A gearmotor at the base of a robot thumb drives a bevel wheel through this pinion. All distances run from the point where the two gear axes cross, back along the pinion's axis.

The wheel has 35 teeth of module 0.6, pressure angle 25° and a 3.3 mm face; the reduction is 35:11. From 11.3 to 11.6 mm lies a thrust washer, 4.05 x 5.6 mm, which is picked by thickness to set the backlash. A plain bush of 4 mm bore follows, from 11.6 to 21.6. The gearmotor's face is at 21.6. Its last carrier begins 0.1 mm behind that face and has a 4 mm socket, 3.2 mm deep, with a flat 1.4 mm from the axis. The gearmotor must pull off backward, and no thrust may reach it.

For two seconds the teeth carry 185 N, with 26 N of thrust toward the motor; continuously, 87 N. Top speed is about 365 rpm. Food-grade grease. We build 800 a year.

The bush and the carrier both take 4 mm, so one straight shank of 3.99 mm serves as journal and as coupling. Making it one piece with the teeth avoids a joint in a gear only 7.4 mm across.

The teeth are moulded in 16MnCr5 and case-hardened, with stock on shank, thrust face and flat for grinding. Eleven teeth with round roots run out into a solid collar. The collar's back, at 11.3 mm, is the thrust face, so the washer takes the 26 N and the washer's thickness places the teeth.

The teeth overhang the bush by about 2.7 mm. Tooth and separating force together are 202 N, which bends the shank with 0.54 N m: 87 MPa, low for this steel.

The last 3 mm carry the flat. They slide into the socket without glue and stop 0.3 mm short of its floor; the shoulder where the flat begins stays 0.1 mm clear of the carrier. The gearmotor therefore feels torque only, and pulls off while the pinion stays in its bush.

The model, in build123d:

```python
"""Base pinion."""

import math
from types import SimpleNamespace as Sizes
from build123d import *

BASE_MOTOR = Sizes(name="Base motor", d=16, length=26, shaft=4, tail=3, reach=0, ratio=100, constant=5.8, ohms=4.3, heat=2, grams=34, lock=(2.5, 4), driver="Base driver board")
SHANK_PLAY = 0.01
FLAT = 0.35  # a shaft's flat lies this many diameters from its axis
LEAD_IN = 0.3
PRESSURE_ANGLE, ADDENDUM, DEDENDUM, ROOT_ROUND, BACKLASH, FACE = 25, 0.9, 1.15, 0.2, 0.05, 0.3
BASE = Sizes(name="Base", k=4 / 3, motor=BASE_MOTOR, module=0.6, pinion=11, wheel=35, vee=-20, offset=4.2, nose=21.6,
             mitre_module=1, mitre_face=0.33, mitre_r=6.1, mitre_edge=0, mitre_run_out=0.5, washer="Base", guard_bore=16,
             pinion_end=11.3, steady=(4, 5.5, 10), steadies=1, bearing=(10, 15, 3), inner=8.9, hub_end=11.5, outer=13.2, radius=11.8, tail=17.2, cap=17, cap_depth=0.5,
             pin=(3, 16), trunnion=4, screw=8, screws=((-10.6, 9), (-10.6, -9), (-14.3, -3.6)), dowels=((-15.1, 10), (-15.1, -10)), groove=0)
Z = Vector(0, 0, 1)


def point(place, *p):
    return (place * Pos(*p)).position


def heading(place, way):
    return point(place, *way) - place.position


def turned(outline, place=Location(), mode=Mode.ADD):
    """Revolves (radius, height) points about the Z of place."""
    face = Face(Wire.make_polygon([(r, 0, z) for r, z in outline]))
    revolve(place * face, Axis(place.position, heading(place, Z)), mode=mode)


def block(x, y, z, mode=Mode.ADD, place=Location()):
    """A box between pairs of coordinates."""
    with Locations(place * Pos(sum(x) / 2, sum(y) / 2, sum(z) / 2)):
        Box(abs(x[1] - x[0]), abs(y[1] - y[0]), abs(z[1] - z[0]), mode=mode)


def bevel(module, teeth, mate, face=FACE, backlash=BACKLASH):
    """The cones of a straight bevel gear whose apex is the origin and whose axis is Z."""
    pitch, length = math.atan2(teeth, mate), module * math.hypot(teeth, mate) / 2
    spot = lambda share, up: (share * (length * math.sin(pitch) + up * module * math.cos(pitch)), share * (length * math.cos(pitch) - up * module * math.sin(pitch)))
    tip = spot(1, ADDENDUM)
    return Sizes(module=module, teeth=teeth, pitch=pitch, length=length, face=face, backlash=backlash, toe_root=spot(1 - face, -DEDENDUM - 0.05), toe_tip=spot(1 - face, ADDENDUM),
                 rim=lambda r: (r, r * tip[1] / tip[0]))


def involute_gap(module, teeth, pressure, backlash, radius):
    """Half the angle of a tooth gap at that radius."""
    a = math.radians(pressure)
    b = math.acos(min(module * teeth / 2 * math.cos(a) / radius, 1))
    return (math.pi / 2 + backlash / 2 / module) / teeth - (math.tan(a) - a) + (math.tan(b) - b)


def gap_wire(module, teeth, pressure, backlash, depth, height, round_root=0.0):
    """One tooth gap on +X of a spur gear, or of a bevel gear's back cone."""
    pitch = module * teeth / 2
    root, top = pitch - (depth - round_root) * module, pitch + height * module
    start = max(root, pitch * math.cos(math.radians(pressure)))
    spot = lambda r, s: Vector(r * math.cos(a := involute_gap(module, teeth, pressure, backlash, r)), s * r * math.sin(a))
    edges = [Edge.make_three_point_arc(spot(start, s), spot((start + top) / 2, s), spot(top, s)) for s in (1, -1)]
    floor = Edge.make_three_point_arc(spot(root, 1), (pitch - depth * module, 0), spot(root, -1)) if round_root else Edge.make_line(spot(root, 1), spot(root, -1))
    edges += [floor, Edge.make_line(spot(top, 1), spot(top, -1))]
    edges += [Edge.make_line(spot(root, s), spot(start, s)) for s in (1, -1) if start > root]
    return Wire(edges)


def cut_bevel_teeth(g, first_gap=0, apex=0, run_out=0.9, run_in=0.05):
    virtual = g.teeth / math.cos(g.pitch)
    line, out = Vector(math.sin(g.pitch), 0, math.cos(g.pitch)), Vector(math.cos(g.pitch), 0, -math.sin(g.pitch))
    gap = Solid.make_loft([Plane((line * g.length - out * g.module * virtual / 2) * f, x_dir=out, z_dir=line) * gap_wire(g.module * f, virtual, PRESSURE_ANGLE, g.backlash * f, DEDENDUM, ADDENDUM + 0.45, ROOT_ROUND)
                           for f in (1 - g.face - run_in, 1 + run_out * g.module / g.length)], ruled=True)
    with Locations((0, 0, apex)), PolarLocations(0, g.teeth, first_gap):
        add(gap, mode=Mode.SUBTRACT)


def bevel_pinion(g, motor, face, end, shroud, nose=(), stock=0.0):
    """Shrouded teeth on a solid shank, whose tail has a flat for the gearmotor's carrier. The shroud's back is the thrust face; stock is left on it, on the flat and, with draft, on the shank."""
    r, tail = (motor.shaft - SHANK_PLAY) / 2, face + motor.tail
    with BuildPart() as p:
        turned([*(nose or [(0, g.toe_tip[1])]), g.toe_tip, g.rim(shroud), (shroud, end + stock), (r + 2.5 * stock, end + stock), (r + stock, tail - LEAD_IN), (r - LEAD_IN, tail), (0, tail)])
        cut_bevel_teeth(g, 180 / g.teeth, run_out=0.6, run_in=0.14 * (not nose) or 0.04)
        block((FLAT * motor.shaft + stock, motor.shaft), (-motor.shaft, motor.shaft), (face, tail), Mode.SUBTRACT)
    return p.part


stock = 0.0
d = BASE
stock = stock

result = bevel_pinion(bevel(d.module, d.pinion, d.wheel), d.motor, d.nose, d.pinion_end, d.module * (d.pinion / 2 + 0.7), stock=stock)
```
